A toy's tail has three sections that hang on each other; here we need the left half of the middle one. Its front pivot is the datum, with y rearward along the section and x outward from the joint with the right half.

In front it reaches over the end of the root section, whose side wall lies between x 8.4 and 11.3. That wall has a hole 5.05 across with a slot 3.06 wide, reaching 5.1 forward from the centre and lying along the root. The slot fans out by 15 degrees. At rest our section stands 35 degrees up from the root, and it may lift by 15 more.

At y 24 the tip section hangs on pegs 3.2 across with keys 1.4 wide that reach 3.8. They come in from outside to x 5.3. The tip rests 19 degrees below our axis and also lifts 15.

One 2.6 mm screw comes from the right half at (13, 0). A child may press 67 N down on the tip, 30 mm behind the front pivot, measured level. Quantity: 100,000 a year.

The section is a hood, open in front, that closes round the root's end from both sides. White polycarbonate, 1.6 mm thick, is moulded across the toy, so pegs and holes lie in the mould's direction.

Inside an ear at the front stands a peg 4.8 mm across. It reaches in to x 8, through the root's whole wall, and has a 2 mm core against sink marks. A key 3 mm wide and 5 long grows from it and works in the root's slot. It points forward, turned 42.5 degrees from the section's axis: the 35 degrees of rest plus half the lift. So it meets one side of the slot at rest and the other when lifted.

The push on the tip gives 2.0 N m, half on each side, so about 270 N on a key. Over 2.5 x 2.9 mm that is 37 MPa, close to what ABS bears; polycarbonate bears some 60.

That is the bearing alone. Each front peg and its key also pass 1.0 N m into the ear at about 35 MPa in shear. ABS bears only some 25. Polycarbonate bears some 36, so it holds, with little to spare.

At y 24 the push still has a lever of 12.7 mm, so 0.43 N m a side. A tip's key 1.4 mm wide on a 3.2 mm peg would put 155 N on 2.1 x 1.6 mm of our slot: 47 MPa, more than ABS bears. The peg would fare worse, at some 60 MPa in shear, too much for polycarbonate as well. Our hole therefore takes a peg 4.2 mm across, which brings its shear to about 30 MPa.

The slots take a key 2 mm wide. It puts about 150 N on 1.8 x 1.6 mm, or 52 MPa, which polycarbonate bears. The peg leans on the hole with that and its 33 N of the push, 183 N in all. The slots leave it 3.7 x 1.6 mm there, so 31 MPa. A key as wide as the peg would cut that place away.

This asks three things of the neighbours. The tip's designer makes its pegs 4.2 mm across instead of 3.2 and its keys 2 mm wide instead of 1.4, in polycarbonate; the keys still reach 3.8. The root's designer changes the material, to polycarbonate too. Both also widen the pilot hole for their own 2.6 mm screw from 2.1 to 2.2 mm, as here. The right half of our section takes the same material, hole and slots as this one.

At y 24 a 4.45 mm hole with three overlapping key slots gives the tip its own 15 degrees. It leaves about 1 mm of wall at the section's rear end, away from where the peg leans under the push. A spigot post takes the screw. Its pilot hole is 2.2 mm, where ABS would take 2.1, because polycarbonate cracks more easily round a tapping screw.

CAD program (FreeCAD, mm):

```python
"""Left tail middle."""

import math

import FreeCAD as App
import Part
from FreeCAD import Vector


def tan(degrees):
    return math.tan(math.radians(degrees))


def polar(at, radius, degrees):
    return at[0] + radius * math.cos(math.radians(degrees)), at[1] + radius * math.sin(math.radians(degrees))


def both(half):
    """A half outline and its mirror image; corners are (a, b) or (a, b, radius)."""
    return half + [(-p[0], *p[1:]) for p in reversed(half) if p[0]]


def oblong(a0, a1, b0, b1, radius=0):
    return [(a0, b0, radius), (a1, b0, radius), (a1, b1, radius), (a0, b1, radius)]


def turned(corners, angle, at=(0, 0)):
    return [(*polar(polar(at, p[0], angle), p[1], angle + 90), *p[2:]) for p in corners]


WALL, DRAFT, RIB_DRAFT = 1.6, 1.0, 0.6
PLAY = 0.25
PILOT_D = 2.2  # for a 2.6 mm tapping screw in polycarbonate
POST_D, SPIGOT_D = 5.6, 4.8  # screw posts
TAIL_RISE, TAIL_PITCH, TAIL_LIFT, TAIL_DRAFT = (9, 44, 25), 24, 15, 3
TAIL_ROWS = [(-7, 16.6, 12.8), (30, 5.2, 6.4)]  # y, half width, half height
TAIL_SIDES = [(0.5, 3), (11.5, 14), (15.5, 14), (27.6, 1.4, 3), (27.6, -1.4, 3), (15.5, -14), (-2, -14), (-2, -3)]
TAIL_SCREWS, EAR_D, EAR_X, EAR_PEG_D, EAR_KEY = (13, 0), 10.4, 12.2, (4.8, 4.2), (3.8, 2)
MIDDLE_KEY, MIDDLE_CORE_D = (5, 3), 2  # reach and width of the key on the middle section's hollow peg
SEAT_X = 8.4  # the root's wall is thicker round that peg: inward to this x
ORIGIN, X_AXIS = Vector(0, 0, 0), Vector(1, 0, 0)


def SIDE(y, z, x):
    return Vector(x, y, z)


def FRONT(x, z, y):
    return Vector(x, y, z)


def inset(corners, by):
    """The outline moved inward, with its corner radii."""
    ring = [Vector(p[0], p[1], 0) for p in corners]
    hand = math.copysign(1, sum(a.cross(b).z for a, b in zip(ring, ring[1:] + ring[:1])))
    moved = []
    for k, p in enumerate(corners):
        a, b = (ring[k] - ring[k - 1]).normalize(), (ring[(k + 1) % len(ring)] - ring[k]).normalize()
        q = ring[k] + Vector(-a.y - b.y, a.x + b.x, 0) * (hand * by / (1 + a.dot(b)))
        radius = max(p[2] - by * math.copysign(1, hand * a.cross(b).z), 0.2) if p[2:] and p[2] else 0
        moved.append((q.x, q.y, radius))
    return moved


def outline(view, height, corners):
    """A closed wire of lines and corner arcs."""
    ring, edges, spans = [view(*p[:2], height) for p in corners], [], []
    for k, p in enumerate(corners):
        here, a, b = ring[k], ring[k - 1] - ring[k], ring[(k + 1) % len(ring)] - ring[k]
        if p[2:] and p[2]:
            half = a.getAngle(b) / 2
            leg = min(p[2] / math.tan(half), 0.47 * a.Length, 0.47 * b.Length)
            a.normalize()
            b.normalize()
            crown = here + (a + b).normalize() * (leg * (1 - math.sin(half)) / math.cos(half))
            spans.append((here + a * leg, crown, here + b * leg))
        else:
            spans.append((here,))
    for span, after in zip(spans, spans[1:] + spans[:1]):
        if len(span) == 3:
            edges.append(Part.Arc(*span).toShape())
        edges.append(Part.makeLine(span[-1], after[0]))
    return Part.Wire(edges)


def stack(view, *levels):
    """A loft through (height, outline) levels."""
    return Part.makeLoft([outline(view, *level) for level in levels], True, True)


def pad(view, corners, start, end, draft=DRAFT):
    """An extrusion that narrows from start to end."""
    return stack(view, (start, inset(corners, 0)), (end, inset(corners, abs(end - start) * tan(draft))))


def peg(view, at, d, start, end, draft=RIB_DRAFT):
    """A pin or hole, d across at start, that narrows toward end."""
    a, b = view(*at, start), view(*at, end)
    length = (b - a).Length
    if not draft:
        return Part.makeCylinder(d / 2, length, a, b - a)
    return Part.makeCone(d / 2, d / 2 - length * tan(draft), length, a, b - a)


def spun(at, profile):
    """A revolve of (radius, height) corners about the side view's normal."""
    section = outline(lambda r, h, _: SIDE(at[0] + r, at[1], h), 0, profile)
    return Part.Face(section).revolve(SIDE(*at, 0), X_AXIS, 360)


def boss(view, at, d, start, end):
    """A boss or cored hole, d across at its end."""
    return peg(view, at, d + 2 * abs(end - start) * tan(RIB_DRAFT), start, end)


def post(at, wall_x):
    """A left half's screw post, its spigot and its pilot hole."""
    tip = -0.8
    spigot = spun(at, [(0, 0), (SPIGOT_D / 2, 0), (SPIGOT_D / 2, tip + 0.3), (SPIGOT_D / 2 - 0.3, tip), (0, tip)])
    return boss(SIDE, at, POST_D, wall_x, 0), spigot, peg(SIDE, at, PILOT_D, tip, min(wall_x - 0.8, tip + 15))


def tail_body(by=0.0):
    """The left half of the section, a hood."""
    def section(half, high):
        return inset(both([(0.22 * half, -high, 3), (half, -0.45 * high, 3), (half, 0.45 * high, 3), (0.22 * half, high, 3)]), by)
    side = inset(TAIL_SIDES, by)
    if by:
        side = [(-9, side[1][1]), *side[2:-2], (-9, side[-2][1])]
    hood = stack(FRONT, *((y, section(half, high)) for y, half, high in TAIL_ROWS))
    return hood.common(pad(SIDE, side, 0, 18, TAIL_DRAFT))


def ear_key(angle, by=0.0):
    """The key on the tip's peg, which stops the tip both ways."""
    return turned(oblong(-EAR_KEY[0] - 4 * by, 0, -EAR_KEY[1] / 2 - by, EAR_KEY[1] / 2 + by), angle)


def middle_key(start, end, draft):
    """The key that stops the middle section both ways."""
    reach, half = MIDDLE_KEY[0], MIDDLE_KEY[1] / 2
    bar = pad(SIDE, oblong(-2 * reach, 0, -half, half), start, end, draft)
    return bar.common(peg(SIDE, (0, 0), 2 * reach, start, end, draft))


def ear_body():
    x, r = EAR_X, EAR_D / 2
    ear = spun((0, 0), [(0, x), (r, x), (r - 0.2, x + 2.8, 0.8), (0, x + 2.8)])
    return ear.rotated(ORIGIN, X_AXIS, 259)  # the seam is buried in the wall


half = tail_body().cut(tail_body(WALL))

x, along_root = EAR_X, TAIL_RISE[0] - TAIL_RISE[1] - TAIL_LIFT / 2
half = half.fuse([
    ear_body(),
    peg(SIDE, (0, 0), EAR_PEG_D[0], x, SEAT_X - 0.4),
    middle_key(x, SEAT_X, RIB_DRAFT).rotated(ORIGIN, X_AXIS, along_root),
])
half = half.cut(peg(SIDE, (0, 0), MIDDLE_CORE_D, SEAT_X - 0.4, x))

bend, pivot = TAIL_RISE[2] - TAIL_RISE[1], Vector(0, TAIL_PITCH, 0)
bore = peg(SIDE, (0, 0), EAR_PEG_D[1] + PLAY, 3, 20, 0).rotated(ORIGIN, X_AXIS, 90)  # the seam falls in the key's slot
keys = [pad(SIDE, ear_key(bend + TAIL_LIFT * n / 2, 0.03), 3, 20, 0) for n in range(3)]
for hole in (bore, *keys):
    half = half.cut(hole.translated(pivot))

tube, spigot, pilot = post(TAIL_SCREWS, 16)
half = half.fuse([tube.common(tail_body(WALL / 2)), spigot])
half = half.cut(pilot.cut(tail_body().cut(tail_body(1))))

result = half.removeSplitter()
Part.show(result)
```
